A plug-in stab grips a copper bus bar between two of these contacts, one on each side. Together they carry 400 A. The plug is pushed on by hand, and the bar may be up to 4 mm off centre.

Datum: the line of two M6 joint bolts, 22 mm apart, that clamp the contact to a flat bar 6.35 mm thick, which ends 33 mm past them. The bus bar is equally thick and in the same plane. Its edge is 73 mm from the bolts, and contact should extend 20 mm past that edge. A separate leaf spring presses the contact 83 mm from the bolts with 160 N. Everything passes through an insulating sleeve 42 mm high and 22 mm wide at its tightest, shared by both contacts. 6,000 a year.

Since a separate spring supplies the force, this part only has to conduct and to flex a little. That allows plain half-hard copper, 2 mm thick and 40 mm wide, laser cut and bent once.

A 2 mm slot splits it from 25 mm past the bolts to the tip. The two tines can then settle on the bar separately, which gives more than one contact point if the bar is slightly twisted. They leave 38 x 2 = 76 mm² for 200 A, or 2.6 A/mm².

The contact runs straight for 93 mm, 20 mm past the bar's edge. Its last 8 mm flare outward by 5 mm. The pair is still only 20 mm across, so it passes the sleeve. But the mouth as drawn doesn't catch a bar 4 mm off centre. Its lips leave 5.2 mm on each side of a centred bar only while the contacts lie parallel, and off the bar the springs press them together. Each spring eases to about 100 N and bends the 50 mm of copper between the flat bar's end and the spring by 100 x 50³ / (3 x 117,000 x 25.3) = 1.4 mm, which is 2.2 mm at the lip. That leaves 3 mm, 1 mm too little. Before the part is made, the flare must grow from 5 to 7 mm. The pair is then 24 mm across when parallel, but the springs close it to under 20 mm, so it still passes the sleeve. Silver plating keeps the sliding faces from oxidising under load.

The model, in CadQuery:

```python
"""Stab finger."""

import math

import cadquery as cq

BACK = 466
CLEAR = 6.6
BUS_EDGE = 565
BAR_T = 6.35
CLIP_T = 2
CLIP_BOLTS = (-11, 11)
CLIP_SIDE = BAR_T / 2 + CLIP_T
STAB_Y = BACK + 26
STAB_W = 40
STAB_GRIP = 20

x, mouth = CLIP_SIDE - CLIP_T / 2, BUS_EDGE + STAB_GRIP - STAB_Y

# Half the sheet's thickness, square to the flared lip and along the bend's mitre
flare = math.atan2(5, 8)
h = CLIP_T / 2
dx, dy = h * math.cos(flare), h * math.sin(flare)
mitre = h * math.tan(flare / 2)

inner = (x + h, mouth - mitre)
outer = (x - h, mouth + mitre)

leaf = (
    cq.Workplane("XY")
    .polyline(
        [
            (x - h, -12),
            (x + h, -12),
            inner,
            (x + 5 + dx, mouth + 8 - dy),
            (x + 5 - dx, mouth + 8 + dy),
            outer,
        ]
    )
    .close()
    .extrude(STAB_W / 2, both=True)
    .edges("|Z")
    .edges(cq.selectors.NearestToPointSelector((*inner, 0)))
    .fillet(CLIP_T)
    .edges("|Z")
    .edges(cq.selectors.NearestToPointSelector((*outer, 0)))
    .fillet(2 * CLIP_T)
)

slot = cq.Workplane("XY", origin=(0, 25, -1)).box(20, 95, 2, centered=False)
bolts = (
    cq.Workplane("YZ")
    .pushPoints([(0, v) for v in CLIP_BOLTS])
    .circle(CLEAR / 2)
    .extrude(20)
)

result = leaf.cut(slot).cut(bolts)
```
